Two parallel shafts in a robot wrist each need a spur wheel, and I want one part number for both. The shafts are 15 mm in diameter with a 5 mm key, 20 mm long, and stand 42.5 mm either side of a common centre line.

Count from the rear face of each shaft's bearing. The shaft ends at 38.5 mm, with an M5 thread in it. The key lies from 9 to 29 mm. On the centre line are two pinions of 25 teeth, module 1. One shaft's pinion has its teeth from about 7.5 to 18.5 mm, the other's from 20.5 to 31.5 mm.

Whatever is fitted must also clamp the bearing's inner ring, 21.4 mm across. A retaining plate with 29.5 mm holes covers the first 3 mm. Peak torque is 30 N m, reversing, in grease. Fitters must be able to pull the wheel off. Flanks are not ground after hardening. Yearly: 4,000.

The two pinions lie at different depths, yet one wheel serves both because it can be turned round. It is 39 mm long, with its teeth from 8 to 18 mm. Reversed, they lie from 21 to 31 mm. Each position falls inside its pinion's width.

The centre distance gives 60 teeth of module 1, with 62 mm tips. The two wheels therefore pass clear of each other.

The hub is 25 mm, which passes the retaining plate, and both ends narrow to 21 mm to press on the inner ring alone. The hub stands 0.5 mm past the shaft's end, so an end screw and washer clamp wheel and bearing together.

The bore slides on, and a key drives it: 30 N m / 7.5 mm = 4.0 kN on 2 × 15 mm of flank, or 133 MPa.

The part is turned and hobbed from 16MnCr5, broached and case-hardened. The bore is ground last.

The part in build123d (millimetres):

```python
"""Side wheel."""

import math
from collections import namedtuple
from build123d import *

LEAD = 0.5  # lead-in chamfer
BACKLASH = 0.05
KEYWAY = {3: (1.8, 1.4, 3), 4: (2.5, 1.8, 4), 5: (3, 2.3, 5), 6: (3.5, 2.8, 6), 8: (4, 3.3, 7)}  # DIN 6885, by width: depth in shaft and hub, height of key
WAYS = {"+X": Vector(1, 0, 0), "-X": Vector(-1, 0, 0), "+Y": Vector(0, 1, 0), "-Y": Vector(0, -1, 0), "+Z": Vector(0, 0, 1), "-Z": Vector(0, 0, -1)}
SIDES = (1, -1)
Gear = namedtuple("Gear", "module teeth z0 z1 shift", defaults=[0])
Key = namedtuple("Key", "shaft width length z")


def polar(radius, angle, about=(0, 0)):
    return about[0] + radius * math.cos(math.radians(angle)), about[1] + radius * math.sin(math.radians(angle))


def moved(places, by):
    return [(p[0] + by[0], p[1] + by[1], *p[2:]) for p in places]


def swung(places, angle):
    """Places or an outline, turned about the origin."""
    return [(*polar(p[1], angle + 90, polar(p[0], angle)), *p[2:]) for p in places]


def oblong(u0, u1, v0, v1, radius=0):
    return [(u0, v0, radius), (u1, v0, radius), (u1, v1, radius), (u0, v1, radius)]


def toothed(gear):
    """The two corners of a blank's profile at the tips of the teeth."""
    return [(gear.module * (gear.teeth + 2 + 2 * gear.shift), z) for z in (gear.z0, gear.z1)]


SIDE_WHEEL = Gear(1, 60, 8, 18)
SIDE_KEY = Key(15, 5, 20, 125)
SIDE_WHEEL_L = 39
SIDE_WHEEL_BLANK = [(15, 0, 0.3), (21, 0), (25, 2), (25, 8), *toothed(SIDE_WHEEL), (25, 18), (25, SIDE_WHEEL_L - 2), (21, SIDE_WHEEL_L), (15, SIDE_WHEEL_L, 0.3)]  # slides on


def point(axis, level, u, v):
    return Vector({"X": (level, u, v), "Y": (u, level, v), "Z": (u, v, level)}[axis])


def at(way, level, spot=(0, 0), turn=0):
    """A place whose z points along way; its x lies turn degrees from u toward v."""
    return Location(Plane(point(way[1], level, *spot), point(way[1], 0, *polar(1, turn)), WAYS[way]))


def corners(outline):
    """Each corner as (start, middle, end) of its arc."""
    out = []
    for before, (u, v, radius), after in zip(outline[-1:] + outline[:-1], outline, outline[1:] + outline[:1]):
        here = Vector(u, v)
        a, b = (Vector(before[:2]) - here).normalized(), (Vector(after[:2]) - here).normalized()
        half = math.acos(a.dot(b)) / 2
        out.append((here + a * (radius / math.tan(half)), here + (a + b).normalized() * (radius / math.sin(half) - radius), here + b * (radius / math.tan(half))))
    return out


def sheet(axis, level, outline):
    """The face inside an outline."""
    arcs = [[point(axis, level, p.X, p.Y) for p in corner] for corner in corners(outline)]
    edges = []
    for (a, m, b), following in zip(arcs, arcs[1:] + arcs[:1]):
        edges += [Edge.make_three_point_arc(a, m, b)] if (a - b).length > 1e-6 else []
        edges += [Edge.make_line(b, following[0])] if (b - following[0]).length > 1e-6 else []
    return Face(Wire(edges))


def prism(axis, outline, start, end, draft=0, edge=0):
    """An outline drawn from one level to another, narrowing by the draft, its far edge rounded."""
    face, reach = sheet(axis, start, outline), point(axis, end - start, 0, 0)
    solid = Solid.extrude(face, reach)
    if draft:
        walls = [f for f in solid.faces() if abs(f.normal_at().dot(reach.normalized())) < 0.5]
        solid = solid.draft(walls, Plane(face.center(), z_dir=reach), draft)
    return solid.fillet(edge, solid.faces().sort_by(Axis((0, 0, 0), reach))[-1].edges()) if edge else solid


def chamfered(profile):
    """A profile's points (radius, z), with its chamfers."""
    points, out = [Vector(p[0] / 2, p[1]) for p in profile], []
    for before, here, after, row in zip(points[-1:] + points[:-1], points, points[1:] + points[:1], profile):
        out += [here + (other - here).normalized() * row[2] for other in (before, after)] if len(row) > 2 else [here]
    return [(p.X, p.Y) for p in out]


def half_section(profile):
    return Face(Wire.make_polygon([(r, 0, z) for r, z in chamfered(profile)]))


def cutter(cut):
    """What one machined feature takes away, at each of its places."""
    sign = 1 if cut.way[0] == "+" else -1
    if cut.kind in ("face", "pocket"):
        return [prism(cut.way[1], cut.size, cut.level, cut.level + sign * cut.depth * (1 if cut.kind == "face" else -1))]
    if cut.kind == "mark":
        ((u0, v0), (u1, v1)), r = sorted(cut.spots), cut.size / 2
        return [prism(cut.way[1], oblong(u0 - r, u1 + r, v0 - r, v1 + r, r), cut.level, cut.level - sign * cut.depth)]
    if cut.kind == "long hole":
        ((u0, v0), (u1, v1)), r = cut.spots, cut.size / 2
        outline = swung(oblong(-r, math.dist(*cut.spots) + r, -r, r, r), math.degrees(math.atan2(v1 - v0, u1 - u0)))
        return [prism(cut.way[1], moved(outline, (u0, v0)), cut.level, cut.level - sign * cut.depth)]
    d, floor = cut.size, -cut.depth
    wall = [(d, floor), (d, 0)]
    if cut.kind in ("seat", "lead"):
        wall = [(d, floor), (d, -LEAD), (d + 2 * LEAD, 0)]
    elif cut.kind == "tap":
        wall = [(d - cut.pitch, floor - 2.5 * cut.pitch), (d - cut.pitch, floor), *wall]
    elif cut.kind == "ream":
        wall = [(d - 0.2, floor - 1), (d - 0.2, floor), *wall]
    tool = Solid.revolve(half_section([(0, wall[0][1]), *wall, (0, 0)]), 360, Axis.Z)
    return [at(cut.way, cut.level, spot, 53) * tool for spot in cut.spots]


def machine(cuts):
    """Takes the features from the part that is being built."""
    for cut in cuts:
        add(cutter(cut), mode=Mode.SUBTRACT, clean=False)


def tooth_angle(module, teeth, shift, play, radius):
    """Half a 20 degree involute tooth's width at that radius, in radians."""
    pressure = math.radians(20)
    there = math.acos(min(module * teeth / 2 * math.cos(pressure) / radius, 1))
    return (math.pi / 2 + 2 * shift * math.tan(pressure) - play / module) / teeth + math.tan(pressure) - pressure - math.tan(there) + there


def tooth_gap(flank, place):
    """The outline of one gap, from its flank (radius, half width as an angle)."""
    left, right = ([place(radius, side * angle) for radius, angle in flank] for side in SIDES)
    return Wire([Edge.make_spline(left), Edge.make_line(left[-1], right[-1]), Edge.make_spline(right[::-1]), Edge.make_line(right[0], left[0])])


def spur_gaps(gear):
    """A tooth stands on +x."""
    root = gear.module * (gear.teeth / 2 + gear.shift - 1.25)
    flank = [(r, math.pi / gear.teeth - tooth_angle(gear.module, gear.teeth, gear.shift, BACKLASH * gear.module, r)) for r in (root + 0.35 * gear.module * k for k in range(8))]
    gap = Solid.extrude(Face(tooth_gap(flank, lambda r, a: Vector(r * math.cos(a), r * math.sin(a), gear.z0))), (0, 0, gear.z1 - gear.z0))
    return [Rot(0, 0, 360 * (k + 0.5) / gear.teeth) * gap for k in range(gear.teeth)]


def key_in_shaft(key):
    """Where a parallel key lies, on the +x side of its shaft."""
    return at("+X", key.shaft / 2 - KEYWAY[key.width][0], (0, key.z), 90)


def make_key(key):
    with BuildPart() as bar:
        with BuildSketch():
            SlotOverall(key.length, key.width)
        extrude(amount=KEYWAY[key.width][2])
    return bar.part


def hub_keyway(bore, width):
    return prism("Z", oblong(0, bore / 2 + KEYWAY[width][1], -width / 2, width / 2), -200, 200)


profile = SIDE_WHEEL_BLANK
cuts = ()
gear = SIDE_WHEEL
keys = ()
keyway = SIDE_KEY[:2]

with BuildPart() as piece:
    revolve(half_section(profile), Axis.Z)
    machine(cuts)
    if gear:
        add(spur_gaps(gear), mode=Mode.SUBTRACT, clean=False)
    for key in keys:
        add(key_in_shaft(key) * make_key(key), mode=Mode.SUBTRACT, clean=False)
    if keyway:
        add(hub_keyway(*keyway), mode=Mode.SUBTRACT, clean=False)

result = piece.part
```
